This part joins a rover's arm to its shoulder joint. One a year; sand and dust.

Datum: the middle of the shoulder axis (y); x along the arm.
- It turns through 200°. On one side it runs against a bronze flange at y = 22.1.
- At y = −22 a worm wheel's spacer, 43 mm across, is fixed to it: on a 33 mm circle, four M5 screws at 45° and two 6 mm dowels square to the arm. The dowels end at y = −14.
- Two 12 mm stub pins reach in to y = ±12 and must turn with it.
- Ten cables, a bundle 23 mm thick, come up from below through the axis and go on inside the arm.
- Arm tube: 63.5 mm outside, starts at x = 40, bored to 60.7 for 26 mm, with four 4.5 mm holes 12.5 mm from its end.
- Torque: 41 N·m loaded, 80 at the motor's current limit.

The cables decide the shape: nothing may cross the middle of the joint. So the part is a fork with a 25 mm slot, open above, below and behind, and a 24 mm bore leads on into the arm. Each lug is reamed for its own stub pin, and a set screw from the rear end grips it.

Flats leave the lugs 44 mm wide over all, so that they turn beside the bronze flange with 0.1 mm of play. The dowels carry the torque: 80 N·m over two at 16.5 mm is 2.4 kN each, and on 6 × 8 mm of lug that is 50 MPa, which 6061-T6 bears.

The front end is a 60.6 mm spigot, 25 mm long, with four M4 threads for the tube's screws. Most of the part is round, so it is turned and bored from bar, then milled for slot, flats and nose. Both lugs are reamed in line, and it is anodised black.

The part in build123d (millimetres):

```python
"""Shoulder yoke."""

import math
from collections import namedtuple
from build123d import *

LINK_D = 63.5
MILL_R = 6.5
WHEEL_DOWEL = (6, 50)
PIN_D = 12
FORK_Y = 22  # half the width over the lugs
YOKE_END = 40
YOKE_SLOT = 12
YOKE_R = 22.5
WHEEL_BOLT_R = 16.5
SPIGOT_L = 25
ARM_HOLLOW_R = 25.5
X, Y, Z = Vector(1, 0, 0), Vector(0, 1, 0), Vector(0, 0, 1)
PITCH = {2: 0.4, 3: 0.5, 4: 0.7, 5: 0.8, 6: 1, 8: 1.25}
SIDE = Plane.XZ  # the side view: its heights run toward -y
ALONG_X = Plane((0, 0, 0), x_dir=Z, z_dir=Y)  # sections (radius, x) of pieces that are turned about X
Drill = namedtuple("Drill", "at along d depth kind through sink", defaults=("", True, 0))  # kind: "", "tap" or "ream"


def polar(radius, angle):
    return radius * math.cos(math.radians(angle)), radius * math.sin(math.radians(angle))


def circle_of(radius, count, start=0):
    return [polar(radius, start + k * 360 / count) for k in range(count)]


def rounded(points, closed):
    """The edges through corners (x, y) or (x, y, radius)."""
    corners, stops = [Vector(p[0], p[1]) for p in points], []
    for k, (point, corner) in enumerate(zip(points, corners)):
        if len(point) < 3 or not point[2]:
            stops.append((corner, None, corner))
            continue
        back, on = (corners[k - 1] - corner).normalized(), (corners[(k + 1) % len(corners)] - corner).normalized()
        half = math.radians(back.get_angle(on)) / 2
        reach = point[2] / math.tan(half)
        stops.append((corner + back * reach, corner + (back + on).normalized() * point[2] * (1 / math.sin(half) - 1), corner + on * reach))
    edges = []
    for k, (start, middle, end) in enumerate(stops):
        if middle is not None:
            edges.append(Edge.make_three_point_arc(start, middle, end))
        following = stops[(k + 1) % len(stops)][0]
        if (closed or k < len(stops) - 1) and (following - end).length > 1e-6:
            edges.append(Edge.make_line(end, following))
    return edges


def upward(face):
    return face if face.normal_at().Z > 0 else -face


def outline(points):
    return upward(Face(Wire(rounded(points, True))))


def radial(x, radius, d, depth, kind=""):
    """Four holes round the X axis."""
    return [Drill((x, y * radius, z * radius), Vector(0, -y, -z), d, depth, kind) for y, z in ((1, 0), (0, 1), (-1, 0), (0, -1))]


def drill(holes):
    """Cuts the holes from the piece being built; a blind one ends in the drill's point, under a thread in its core hole."""
    tools = []
    for hole in holes:
        plane = Plane(hole.at, z_dir=hole.along)
        tools.append(Solid.make_cylinder(hole.d / 2, hole.depth, plane))
        if not hole.through:
            pitch = PITCH[hole.d] if hole.kind == "tap" else 0
            core, floor = (hole.d - pitch) / 2, hole.depth + 2 * pitch
            tools.append(plane * Solid.revolve(Plane.XZ * outline([(0, hole.depth), (core, hole.depth), *[(core, floor)] * bool(pitch), (0, floor + 0.6 * core)]), 360, Axis.Z))
        if hole.sink:
            tools.append(Solid.make_cone(hole.sink / 2, 1, hole.sink / 2 - 1, plane))
    add(tools, mode=Mode.SUBTRACT)


def turn(section, axis=Axis.Z, mode=Mode.ADD):
    """Revolves a section of corners (radius, height) into the piece being built."""
    revolve((Plane.XZ if axis == Axis.Z else ALONG_X) * outline(section), axis, mode=mode)


def raise_up(face, plane, start, end, mode=Mode.ADD):
    """Extrudes a face on that plane between two heights."""
    extrude(plane.offset(start) * face, end - start, dir=plane.z_dir, mode=mode)


def rectangle(x0, y0, x1, y1, radius=0):
    return outline([(x0, y0, radius), (x1, y0, radius), (x1, y1, radius), (x0, y1, radius)])


WHEEL_BOLTS, WHEEL_DOWELS = circle_of(WHEEL_BOLT_R, 4, 45), circle_of(WHEEL_BOLT_R, 2, 90)  # the dowels carry the torque
TUBE_SCREW, SOCKET_R = SPIGOT_L / 2, 30.35  # the arm's tubes are skimmed to this radius at both ends
ARM_SPIGOT_R = SOCKET_R - 0.05


def spigot(start, way):
    """The corners of a spigot that enters a link's tube, from its shoulder round to its hollow."""
    end = start + way * SPIGOT_L
    return [(ARM_SPIGOT_R, start), (ARM_SPIGOT_R, end - way), (ARM_SPIGOT_R - 1, end), (ARM_HOLLOW_R, end)]


def spigot_holes(start, way):
    return radial(start + way * TUBE_SCREW, ARM_SPIGOT_R, 4, ARM_SPIGOT_R - ARM_HOLLOW_R + 0.5, "tap")


def nose(radius, way, slope):
    """The corners round the end of a lug that points along way, clockwise; its flanks rise at that slope."""
    half = radius * math.tan(math.radians(45 - slope / 2))
    back = radius - (36 - half) / math.tan(math.radians(slope))
    return [(way * back, way * 36), (way * radius, way * half, radius), (way * radius, -way * half, radius), (way * back, -way * 36)]


def round_off(corners):
    way = math.copysign(1, corners[0][1])
    raise_up(outline([*corners, (way * 45, -way * 36), (way * 45, way * 36)]), SIDE, -40, 40, Mode.SUBTRACT)


def slot(end, root, half):
    """The corners of a slot from a lug's end to its root, with the slot on their left."""
    side = math.copysign(half, end - root)
    return [(end, side), (root, side, MILL_R), (root, -side, MILL_R), (end, -side)]


SHOULDER_YOKE = [(YOKE_SLOT, -YOKE_R), (LINK_D / 2, -YOKE_R), (LINK_D / 2, YOKE_END), *spigot(YOKE_END, 1), (ARM_HOLLOW_R, YOKE_END + 2), (YOKE_SLOT, YOKE_END + 2)]
YOKE_SET_Y = (YOKE_SLOT + FORK_Y) / 2
SHOULDER_YOKE_HOLES = [
    Drill((0, -FORK_Y, 0), Y, PIN_D, 2 * FORK_Y, "ream"), *[Drill((x, -FORK_Y, z), Y, 5, FORK_Y - YOKE_SLOT, "tap") for x, z in WHEEL_BOLTS],
    *[Drill((x, -FORK_Y, z), Y, WHEEL_DOWEL[0], FORK_Y - YOKE_SLOT, "ream") for x, z in WHEEL_DOWELS],
    *[Drill((-YOKE_R, y, 0), X, 4, YOKE_R - 4, "tap") for y in (-YOKE_SET_Y, YOKE_SET_Y)], *spigot_holes(YOKE_END, 1),
]
YOKE_ROOT = YOKE_END - 8
YOKE_GAP, YOKE_TIP = slot(-YOKE_R - 8, YOKE_ROOT, YOKE_SLOT + 0.5), nose(YOKE_R, -1, 20)

with BuildPart() as yoke:
    turn(SHOULDER_YOKE, Axis.X)
    raise_up(outline(YOKE_GAP), Plane.XY, -40, 40, Mode.SUBTRACT)
    for side in (-1, 1):
        raise_up(rectangle(-30, -40, YOKE_ROOT, 40), SIDE, side * FORK_Y, side * 40, Mode.SUBTRACT)
    round_off(YOKE_TIP)
    drill(SHOULDER_YOKE_HOLES)

result = yoke.part
```
